Four of these join the base frame of a 2,000 mm tall cabinet to its top frame, and frame the openings beside each corner.
- Datum: the cabinet's outside corner at floor level. Rails run both ways from it, at heights 0 to 76.2 and 1,923.8 to 2,000 mm. Their faces may be set back to suit the post.
- The rails are tapped M6 for the post. Front and rear rails: 38 and 68 mm from the corner at 18 mm from floor or roof, and 28 and 68 mm from it at 54 mm. End rails: 72 mm from the corner at 18 and 54 mm.
- Panel openings start 90 mm from the corner on both faces.
- Panels need a stop 26 mm behind the outer face, with room for 19 mm foam tape. Latch cams grip behind it, reaching to 6 mm from the opening's edge.
- End panels are screwed from inside, 104 mm from the corner; rear panels from outside, 106 mm from it. Heights: 400, 1,000 and 1,600 mm.
- Lift-off panels hook over the stop's upper end, 30 mm below the top rail.
- The cabinet holds 400 V equipment. Post, end panels and rear panels are earthed to the frame through their screws.
- Load: 1 kN down. 800 a year.

One folded section can be post, corner trim and panel stop together. I laser-cut it from 3.04 mm DC01 steel, fold it and powder-coat it. The powder is masked under the screw heads, outside on the tongues and behind the end panels' lip, so that the screws earth the post and those panels.

Each 90 mm face turns inward, then outward again into a 25 mm lip, 26 mm behind the face. The lip is wide enough for the foam and gives the cams 19 mm of hold. It ends 30 mm short of both rails, which leaves the edge that the panels hook over.

Beyond the folds, plain tongues lap over the rails. Six 7 mm holes at each end, four on one face and two on the other, take M6 screws. One lip has 5.5 mm holes for the end panels' screws; the other has 8.7 mm holes for clinch nuts, which are pressed in only where a rear panel needs them. These holes are masked too, so that the nuts grip bare steel and earth the rear panels.

The post is symmetrical about mid-height. Turned end for end, the same piece therefore fits all four corners. 1 kN stresses it by only a few MPa.

The part in CadQuery (millimetres):

```python
"""Corner post. The origin is on the cabinet's outside corner at mid-height, 1,000 mm above the floor."""

import cadquery as cq

HEIGHT = 2000
PLATE = 3.04
RELIEF = 2.5  # a flange ends so many thicknesses short of a corner
RAIL = 76.2
POST = 90
SEAT = 26
LIP = 25
LIP_HOLE = 14
REAR_HOLE = 16
OPENING = HEIGHT - 2 * RAIL
LIP_SHORT = 30
POST_SCREWS = ((38, 18), (68, 18), (28, 54), (68, 54))  # along the wall, and from floor or roof
SIDE_SCREWS = ((72, 18), (72, 54))
LEVER_Z = [HEIGHT / 2 + i * 600 for i in (-1, 1)]
LIP_Z = (LEVER_Z[0], HEIGHT / 2, LEVER_Z[1])  # screws of the end panels
CLINCH = {5: (6.4, 8.7, 2), 6: (8.7, 11, 4)}  # thread: hole, body, height of a clinch nut


def strip(outline, outer, inner, bottom, height):
    """Upright sheet, bent at an inside radius of one thickness at the given corners."""
    body = cq.Workplane("XY", origin=(0, 0, bottom)).polyline(outline).close().extrude(height)
    for radius, corners in ((2 * PLATE, outer), (PLATE, inner)):
        body = (
            body.edges("|Z")
            .filter(lambda e: any(abs(e.Center().x - x) + abs(e.Center().y - y) < 0.01 for x, y in corners))
            .fillet(radius)
        )
    return body


def angle(length, bottom, height):
    """Two equal flanges along the walls, bent at the origin."""
    outline = [(0, 0), (length, 0), (length, PLATE), (PLATE, PLATE), (PLATE, length), (0, length)]
    return strip(outline, [(0, 0)], [(PLATE, PLATE)], bottom, height)


def swap(points):
    return [(y, x) for x, y in points]


def from_ends(z):
    return z - HEIGHT / 2, HEIGHT / 2 - z


neck, rebate = POST - RELIEF * PLATE, SEAT + PLATE - RELIEF * PLATE
front = [(POST + LIP, SEAT), (POST, SEAT), (POST, 0)]
back = [(POST + LIP, SEAT + PLATE), (POST - PLATE, SEAT + PLATE), (POST - PLATE, PLATE)]
outline = front + [(0, 0)] + swap(front[::-1]) + swap(back) + [(PLATE, PLATE)] + back[::-1]
outer = [front[2], back[1]]
inner = [front[1], back[2]]
post = strip(
    outline,
    outer + swap(outer) + [(0, 0)],
    inner + swap(inner) + [(PLATE, PLATE)],
    -OPENING / 2,
    OPENING,
)
for z in from_ends(RAIL):  # the lips end short
    post = post.cut(
        cq.Workplane("XY").box(2 * POST, 2 * POST, 2 * LIP_SHORT).translate((rebate + POST, rebate + POST, z))
    )
post = post.union(angle(neck, -HEIGHT / 2, HEIGHT))  # bend reliefs
for z in (-HEIGHT / 2, OPENING / 2 + PLATE):  # tongues
    post = post.union(angle(POST, z, RAIL - PLATE))

result = (
    post.copyWorkplane(cq.Workplane("XZ"))
    .pushPoints([(x, z) for x, a in POST_SCREWS for z in from_ends(a)])
    .circle(7 / 2)
    .cutBlind(-PLATE)
    .copyWorkplane(cq.Workplane("YZ"))
    .pushPoints([(y, z) for y, a in SIDE_SCREWS for z in from_ends(a)])
    .circle(7 / 2)
    .cutBlind(PLATE)
    .copyWorkplane(cq.Workplane("YZ", origin=(SEAT, 0, 0)))
    .pushPoints([(POST + LIP_HOLE, z - HEIGHT / 2) for z in LIP_Z])
    .circle(5.5 / 2)
    .cutBlind(PLATE)
    .copyWorkplane(cq.Workplane("XZ", origin=(0, SEAT, 0)))
    .pushPoints([(POST + REAR_HOLE, z - HEIGHT / 2) for z in LIP_Z])
    .circle(CLINCH[6][0] / 2)
    .cutBlind(-PLATE)
)
```
